The rover's rear beam rocks on a pivot and must come to rest at 20° either way without metal striking metal. One stop is needed a year.

Datum: the pivot axis. The beam is 40 mm high, centred on the axis, and 30 mm wide; its upright walls are 3 mm thick. For 23 mm either side of the pivot it is solid and 32 wide; from there out to 49 mm a solid tenon, bonded in, fills the tube. A fork straddles it, with cheeks 44 mm apart. The underside of the fork's bridge lies 40 mm above the axis, is 66 mm long in the beam's direction, and has two M4 threads, 10 deep, 12 mm apart across the beam.

Worst case: one wheel carries the bogie's whole 480 N, with the beam on its stop. An upper link keeps the wheel's leg upright, so this load acts on the beam at the leg's pin, 541 mm from the pivot. It works outdoors, with grit about.

480 N at 541 mm is 260 N·m, and the stop must take it within the fork's 66 mm. A single corner would dent, so the beam lands on a face that lies flat against it at 20°.

The block fills the space under the bridge. It has two slopes of 20° and a 16 mm flat between them, and it is 15.8 mm deep in the middle. Each slope touches the beam over about 27 mm of its length, centred some 29 mm from the pivot. The force is 260 / 0.029 = 9 kN, spread over roughly 800 mm²: 11 MPa, which PA6 bears while it cushions the landing.

At 36 mm wide it covers both walls of the beam and clears each cheek by 4 mm. The screw heads sit in counterbores 8.8 mm deep, out of the beam's reach, with 7 mm of nylon under them. One block a year is milled from plate.

CAD program (build123d, mm):

```python
"""Rear stop."""

from functools import cache
from math import cos, radians, tan
from build123d import *

REAR_SWING = 20
CLEAR = {3: 3.4, 4: 4.5, 5: 5.5, 6: 6.6, 8: 9}
COUNTERBORE = {3: 6, 4: 7.5, 5: 9.5, 6: 11}
BEAM_W = 30
BEAM_H = 40
BRIDGE_L = 66
BRIDGE_Z = 40
UP = (0, 0, 1)
DOWN = (0, 0, -1)
BOTH = (-1, 1)


def at(point, way=UP):
    """A place whose z axis points the given way: out of a hole, or from a screw's tip to its head."""
    return Plane(point, z_dir=way).location


def sunk(places, depth):
    return [place * Pos(0, 0, -depth) for place in places]


def holes(places, d, depth):
    with Locations(*places):
        Hole(d / 2, depth)


def counterbored(places, d, depth, head_depth):
    holes(places, CLEAR[d], depth)
    holes(places, COUNTERBORE[d], head_depth)


def shape(points, plane=Plane.XY):
    """A sketch of straight lines; a third number rounds that corner."""
    area = sum(a[0] * b[1] - a[1] * b[0] for a, b in zip(points, points[1:] + points[:1]))
    with BuildSketch(plane) as sketch:
        Polygon(*[p[:2] for p in (points if area > 0 else points[::-1])], align=None)
        for x, y, radius in (p for p in points if len(p) > 2):
            fillet(sketch.vertices().sort_by_distance((x, y, 0))[0], radius)
    return sketch.sketch


STOP_SCREWS = [at((0, j * 6, BRIDGE_Z), DOWN) for j in BOTH]
STOP_W, STOP_SEAT = BEAM_W + 6, 7      # it spans both webs of the beam; from the bridge down to the heads of its screws


def bogie_stop(swing):
    """Nylon block under the fork's bridge: the beam lands flat on one of its two slopes."""
    def slope(x):
        return BEAM_H / 2 / cos(radians(swing)) + x * tan(radians(swing))
    end = BRIDGE_L / 2
    with BuildPart() as part:
        extrude(shape([(-end, BRIDGE_Z), (-end, slope(end)), (-8, slope(8)), (8, slope(8)), (end, slope(end)), (end, BRIDGE_Z)], Plane.XZ), STOP_W / 2, both=True)
        counterbored(sunk(STOP_SCREWS, slope(8) - BRIDGE_Z), 4, BRIDGE_Z, BRIDGE_Z - slope(8) - STOP_SEAT)
    return part.part


@cache
def make_rear_stop():
    return bogie_stop(REAR_SWING)


result = make_rear_stop()
```
